A flat seal is needed for the joint between a diaphragm pump's 134 mm round centre block and each air cover, 10,000 a year, holding 7 bar air that may carry oil and water. Measured in mm (side, up) from the axis of the 18 mm shaft, the joint is crossed by four M8 screws on a 104 circle at 45°, a 9.5 airway at (0, 20), a 4 pilot airway at (17, 21), a 5 sliding pin at (17, 35) and the 12 stop boss of a piston at (0, 39), which must reach the cover. The cover also has a spare pin hole and a spare air channel on the opposite side, which must be shut off, and the block's flush bushes, 26 across round the shaft, 20 round the piston and 10 round the pin, must not creep out.

The joint must seal several airways side by side and keep its screws tight. Nitrile-bonded gasket card, 1 mm thick, resists oil and settles only to about 0.9 mm, where soft rubber would creep and let the screws loosen. It is cut with a steel-rule die.

Only the openings in use are cut. The side with the cover's spare pin hole and channel stays solid, which lets the same cover fit either end of the block.

The 16 mm piston window lets the 12 mm boss through to the cover, with 2 mm all round for air. It is smaller than the 20 mm bush behind it, so the gasket also traps that bush. The 20 mm shaft hole and 7 mm pin hole hold back their 26 and 10 mm bushes in the same way.

The narrowest web, between the shaft hole and the main airway, is 20 − 10 − 4.75 = 5.25 mm wide.

CAD program (CadQuery, mm):

```python
"""Block gasket. The actuator piston stops on the air cover through its window.."""

from math import cos, radians, sin
import cadquery as cq

GASKET_T = 1
BLOCK_R = 67
TIE_R = 52
TIES = [(TIE_R * cos(radians(a)), TIE_R * sin(radians(a))) for a in range(45, 360, 90)]
SHAFT_D = 18
AIRWAY_D = 9.5
AIRWAY_Z = 20
PILOT_Y = 17
PILOT_AIRWAY_D = 4
PILOT_AIRWAY_Z = 21
PISTON_Z = 39
PISTON_D = 16
PIN_Z = 35
PIN_HOLE = 7
GASKET_R = BLOCK_R - 0.5
PILOT_CHANNEL = [(PILOT_Y, PILOT_AIRWAY_Z), (0, PISTON_Z), (-PILOT_Y, PILOT_AIRWAY_Z)]  # in the air cover, from the pilot airway to the piston's back
BOLT_HOLE = 9
AIR_HOLES = [(SHAFT_D + 2, [(0, 0)]), (BOLT_HOLE, TIES), (AIRWAY_D, [(0, AIRWAY_Z)])]
GASKET_HOLES = [*AIR_HOLES, (PIN_HOLE, [(PILOT_Y, PIN_Z)]), (PILOT_AIRWAY_D + 1, PILOT_CHANNEL[:1]), (PISTON_D, [(0, PISTON_Z)])]

p = cq.Workplane("XY").circle(GASKET_R)
for d, places in GASKET_HOLES:
    p = p.pushPoints(places).circle(d / 2)

result = p.extrude(GASKET_T)
```
